- Holds a drone's battery pack on top of its spray tank. The pack is 160 wide, 224 long and 90 high, and weighs 4.2 kg.
- Datum: the pack's centre, and the tops of four M6 threaded bosses on the tank at x = ±45, y = ±97.
- The tank's surface lies 3 below the boss tops, in a hollow 182 wide.
- The screws' heads are 3.3 high. Two rubber strips, 15 by 220 and 5 thick, lie under the pack at x = ±65.
- Screw heads on the hub's underside leave 108 above the boss tops.
- The pack goes in from the rear, by hand. Two straps, 25 wide, run under the tray and over the pack at y = ±40.
- Hard landings load it with 124 N; braking pushes the pack forwards.
- Wet with spray; 500 a year.

The straps hold the pack down, so the tray has to keep it from sliding and to carry it in a hard landing. A folded sheet does that: 1.5 mm 5052-H32, laser-cut, bent and anodised. This alloy takes a 1.5 mm inside radius without cracking. In a hard landing each side carries 62 N over the 194 between its screws, a moment of 62 × 194 / 8 = 1,500 N mm. Beside the windows the floor is 35 wide and forms an angle with its lip, with a section modulus of 82 mm³: that makes 18 MPa, and the sheet yields at about 160.

The side lips are 14 high and 163 apart inside, which gives the pack 1.5 mm of play on each side. The end lips are 226 apart inside and 12.5 high, so they stand 6 above the rubber strips. The pack must rise over the rear one: with 1 mm to spare its top reaches 103.5, under the 108 available. A much higher lip would block it.

The end lips are only 140 wide, which leaves the corners open, so all four bends are simple and water runs out. Three windows of 96 by 46 save about 50 g. The straps pass through the 3 mm gap between tray and tank.

The model, in CadQuery:

```python
"""Battery tray. z = 0 is the boss tops; y = 0 lies 3 in front of the pack's centre, and -y is forwards."""

import cadquery as cq

CLEAR = {3: 3.4, 4: 4.5, 5: 5.5, 6: 6.6}
TRAY_HOLES = [(x, y) for x in (-45, 45) for y in (-94, 100)]
BATTERY_Y = 3
TRAY_T, TRAY_BEND, TRAY_LIP, TRAY_W, TRAY_L = 1.5, 1.5, 14, 166, 229
TRAY_STOP_W, TRAY_STOP_H = 140, 12.5  # a lip at each end holds the pack lengthwise; it is slid in over the rear one, and drops behind it
TRAY_WINDOW, TRAY_WINDOW_PITCH = (96, 46), 57


def tray_cutouts():
    holes = cq.Workplane("XY").pushPoints(TRAY_HOLES).circle(CLEAR[6] / 2).extrude(TRAY_T)
    windows = (
        cq.Workplane("XY", origin=(0, BATTERY_Y, 0))
        .rarray(1, TRAY_WINDOW_PITCH, 1, 3)
        .rect(*TRAY_WINDOW)
        .extrude(TRAY_T)
        .edges("|Z")
        .fillet(10)
    )
    return holes.union(windows)


def tray_channel(plane, width, lip):
    outer = TRAY_BEND + TRAY_T
    return (
        cq.Workplane(plane, origin=(0, BATTERY_Y, 0))
        .moveTo(-width / 2, lip)
        .vLineTo(outer)
        .tangentArcPoint((outer, -outer))
        .hLineTo(width / 2 - outer)
        .tangentArcPoint((outer, outer))
        .vLineTo(lip)
        .hLine(-TRAY_T)
        .vLineTo(outer)
        .tangentArcPoint((-TRAY_BEND, -TRAY_BEND))
        .hLineTo(outer - width / 2)
        .tangentArcPoint((-TRAY_BEND, TRAY_BEND))
        .vLineTo(lip)
        .close()
    )


TRAY_FLOOR_L = TRAY_L - 2 * (TRAY_BEND + TRAY_T)

tray = (
    tray_channel("XZ", TRAY_W, TRAY_LIP)
    .extrude(TRAY_FLOOR_L / 2, both=True)
    .union(tray_channel("YZ", TRAY_L, TRAY_STOP_H).extrude(TRAY_STOP_W / 2, both=True))
    .cut(tray_cutouts())
)

result = tray
```
